In a sewer crawler's head, the camera swings between two cheeks. The right-hand pivot also drives it and ends its travel. Distances run outward from the camera's centre plane.

- Camera: face at 24 mm. Socket 11 mm round with flats 8 mm apart, which face forward and backward when the camera looks ahead, corners rounded to 1.6 mm, floor at 21 mm, and an M3 thread beyond. The screw hole must be sealed.
- Cheek: 12.1 mm seal bore from 25 to 28.6 mm, 1 bar of water on the camera's side; then a 12 x 18 x 4 mm ball bearing to 33 mm.
- Drive gear: 12 mm bore, from 34.8 to 38.8 mm, on a tolerance ring 3 mm wide and 0.75 mm high that slips at 0.8 N m.
- Stop: a fixed 3 mm pin, 12 mm straight ahead of the axis, ending at 34.6 mm. Travel must end just past 135 degrees each way.
- Cover at 39.5 mm.
- A hand's 150 N on the camera is shared by two pivots.

Fitted from outside, with the camera already in place; 300 a year.

Since it goes in from outside, the diameters must not grow towards the camera. I turn it from 420 bar: a 12 mm bearing seat, an 11.94 mm seal journal, then a milled double D that carries the torque into the camera. One M3 screw through the middle pulls it against the camera's face. The D stops 0.75 mm short of the socket's floor, which leaves room for a 1 mm O-ring round that screw.

The journal's groove has a 9.7 mm root. With a 1.5 mm ring in the 12.1 mm bore the gap is 1.2 mm, so 20% squeeze.

A flange outside the bearing sets the gear's place and carries the stop lug, which points backward when the camera looks ahead. The lug is 13.6 mm wide. Its side meets the pin where 12 × sin a = 6.8 + 1.5, so a = 44 degrees and the swing ends at 136 degrees.

The screw's head is sunk into the gear's seat, so nothing stands out beyond 38.8 mm, under the cover.

The model, in FreeCAD:

```python
"""Drive trunnion."""

import FreeCAD as App
import Part
from FreeCAD import Vector

CLEARANCE = {2: 2.4, 2.5: 2.9, 3: 3.4, 4: 4.5, 5: 5.5, 6: 6.6}  # ISO 273 medium
CAP_HEAD = {2: (3.8, 1.5), 2.5: (4.5, 2), 3: (5.5, 2.5), 4: (7, 3), 5: (8.5, 4), 6: (10, 5)}  # ISO 4762: head, key
GROOVE = {1: (1.4, 0.75), 1.5: (2.1, 1.15), 2: (2.7, 1.5)}  # O-ring cord: groove width, depth
PLAY = 0.06  # running and slip fits, off the shaft's diameter
FORK_SIDE = 33
CLUTCH_W, CLUTCH_WAVE, SWING_GEAR_SEAT, SWING_FLANGE_Y = 3, 0.75, 12, 34.8  # the tolerance ring under the gear slips at a knock
TRUNNION_FLANGE = 6.8
HEAD_GEAR_W = 4
SWING_BEARING, TRUNNION_SEAL_Y, TRUNNION_DRIVE, TRUNNION_TIP, TRUNNION_SEAT = (12, 18, 4), 26.6, (11, 8, 1.6), 21, 35.6  # 6701
BARREL_HALF = 24


def flatted(start, end, d, flats, corner, play=0):
    """A double D bar along z, with its flats on +x and -x."""
    height = end - start
    width = flats + play
    bar = Part.makeCylinder((d + play) / 2, height, Vector(0, 0, start))
    bar = bar.common(Part.makeBox(width, 2 * d, height, Vector(-width / 2, -d, start)))
    upright = [e for e in bar.Edges if abs(e.CenterOfMass.z - (start + end) / 2) < 0.1]
    return bar.makeFillet(corner, upright)


def bore(start, end, d):
    """The tool for a hole from the face at start down to end."""
    return Part.makeCylinder(d / 2, start - end, Vector(0, 0, end))


def counterbored(start, seat, end, screw):
    return bore(start, end, CLEARANCE[screw]).fuse(bore(start, seat, CAP_HEAD[screw][0] + 0.5))


def turned(profile):
    """Revolves corners (radius, place along the axis); a third number chamfers that corner."""
    points = []
    for before, corner, after in zip(profile[-1:] + profile[:-1], profile, profile[1:] + profile[:1]):
        here = Vector(corner[0], 0, corner[1])
        if len(corner) > 2:
            for n in (before, after):
                points.append(here + (Vector(n[0], 0, n[1]) - here).normalize() * corner[2])
        else:
            points.append(here)
    section = Part.Face(Part.makePolygon(points + points[:1]))
    return section.revolve(Vector(0, 0, 0), Vector(0, 0, 1), 360)


def ring_groove(d, at, cord, land=0):
    """Profile of an O-ring groove in a shaft that runs in a bore of d; the ring's own bore may be wider by land."""
    width, depth = GROOVE[cord]
    top, root = (d - PLAY) / 2, (d + land) / 2 - depth
    return [(top, at - width / 2), (root, at - width / 2), (root, at + width / 2), (top, at + width / 2)]


def clutch_groove(d, at, width=CLUTCH_W):
    """Profile of a tolerance ring's groove in a gear's seat."""
    top = (d - PLAY) / 2
    return [(top, at - width / 2), (d / 2 - CLUTCH_WAVE, at - width / 2), (d / 2 - CLUTCH_WAVE, at + width / 2), (top, at + width / 2)]


def trunnion_journal():
    """From the camera's side, through the seal land and the bearing, to the flange."""
    d = SWING_BEARING[0]
    step = FORK_SIDE - SWING_BEARING[2] - 0.3
    return [((d - PLAY) / 2, BARREL_HALF, 0.3), *ring_groove(d, TRUNNION_SEAL_Y, 1.5), ((d - PLAY) / 2, step), (d / 2, step + 0.3), (d / 2, FORK_SIDE), (TRUNNION_FLANGE, FORK_SIDE)]


def make_drive_trunnion():
    face, seat = SWING_FLANGE_Y + HEAD_GEAR_W, (SWING_GEAR_SEAT - PLAY) / 2
    trunnion = turned([(0, BARREL_HALF), *trunnion_journal(), (TRUNNION_FLANGE, SWING_FLANGE_Y), (seat, SWING_FLANGE_Y), *clutch_groove(SWING_GEAR_SEAT, SWING_FLANGE_Y + HEAD_GEAR_W / 2), (seat, face), (0, face)])
    lug_z = FORK_SIDE + 0.3
    lug = Part.makeBox(10.5, 2 * TRUNNION_FLANGE, SWING_FLANGE_Y - lug_z, Vector(-10.5, -TRUNNION_FLANGE, lug_z))  # stop lug
    trunnion = trunnion.fuse(lug).removeSplitter()
    drive = flatted(TRUNNION_TIP + GROOVE[1][1], BARREL_HALF, *TRUNNION_DRIVE, -PLAY)
    trunnion = trunnion.fuse(drive).removeSplitter()
    return trunnion.cut(counterbored(face, TRUNNION_SEAT, TRUNNION_TIP, 3)).removeSplitter()


result = make_drive_trunnion()
Part.show(result)
```
